In a robot's wrist a small motor drives a strain wave gear directly. This part joins the two and keeps the gear's grease away from the motor's brake. Distances run from the motor's face toward the gear.

- Motor: 25 mm square, 220 g, pilot 14 mm across and 2 mm high, four M2 threads on 22 mm. Its shaft has an 8 mm collar from 2.5 to 9 mm.
- Gear: its back face lies at 3.5 mm, with a 36 mm bore and four M2 threads on 39.5 mm. Its spinning generator starts at 9 mm.
- Surrounding bore: 44 mm. There is 2.5 mm of free depth behind the motor's face plane, beside the motor.
- Torque 0.24 N m; shocks of 10 g.
- The motor earths the wrist through this part.
- 500 a year.

Everything here is concentric, so the part is turned from 6061 bar. A disc 3.5 mm thick sets the distance between motor and gear. A 35.96 mm spigot, 3 mm high, centres it in the gear's 36 mm bore. The rim is 43.6 mm, 0.2 mm clear of the surrounding bore all round, so that only the gear locates it.

One 14 mm bore runs right through, 6.5 mm long. The motor's pilot takes the first 2 mm. An 8 by 14 by 4 mm lip seal is pressed in before it from the same end, which has the lead-in, until it is flush with the spigot's end, and runs on the shaft's collar. The spigot ends 2.5 mm short of the generator.

The motor's screws enter from the gear side, with their heads sunk into the spigot. The four rim screws enter from the motor side, where their 2 mm heads fit the 2.5 mm of depth. Faces are bedded in liquid gasket, and so are the motor's screws, whose holes open into the grease. The aluminium stays bare, because it carries the earth. The gasket insulates the faces, so the earth crosses at the tightened screws; it is measured on every finished robot, from the earth pin of the power connector at its base to the wrist's housing, and must stay under 0.1 ohm with all the wires between.

CAD program (CadQuery, mm):

```python
"""J6 motor adapter. z runs toward the gear, and the motor's face lies at z = 30."""

import cadquery as cq

LEAD_IN, PLAY = 0.5, 0.04  # chamfer of seats; clearance of pilots, taken off the shaft
CLEARANCE, COUNTERBORE = 2.4, 4.4  # for M2 cap screws
MOTOR_PILOT, MOTOR_PCD = 14, 22
J6_BODY = 44
J6_BACK = 33.5
J6_CUP = 36
J6_MOTOR_FACE = 30
J6_ADAPTER_END = J6_BACK + 3
J6_ADAPTER_PCD = 39.5

# flange, with the pilot that enters the cup
adapter = (
    cq.Workplane("XY", origin=(0, 0, J6_MOTOR_FACE))
    .circle((J6_BODY - 0.4) / 2)
    .extrude(J6_BACK - J6_MOTOR_FACE)
    .faces("<Z").edges().chamfer(0.2)
    .faces(">Z").workplane()
    .circle((J6_CUP - PLAY) / 2)
    .extrude(J6_ADAPTER_END - J6_BACK)
    .faces(">Z").edges().chamfer(LEAD_IN)
)

# bore for the motor's pilot
adapter = (
    adapter.faces(">Z").workplane()
    .hole(MOTOR_PILOT)
    .faces("<Z").edges(cq.selectors.RadiusNthSelector(0)).chamfer(0.3)
)

# adapter screws, through the flange
adapter = (
    adapter.faces(">Z").workplane(offset=J6_BACK - J6_ADAPTER_END)
    .polarArray(J6_ADAPTER_PCD / 2, 0, 360, 4)
    .hole(CLEARANCE)
)

# motor screws, with their heads let in
adapter = (
    adapter.faces(">Z").workplane()
    .polarArray(MOTOR_PCD / 2, 45, 360, 4)
    .cboreHole(CLEARANCE, COUNTERBORE, J6_ADAPTER_END - J6_BACK)
)

result = adapter
```
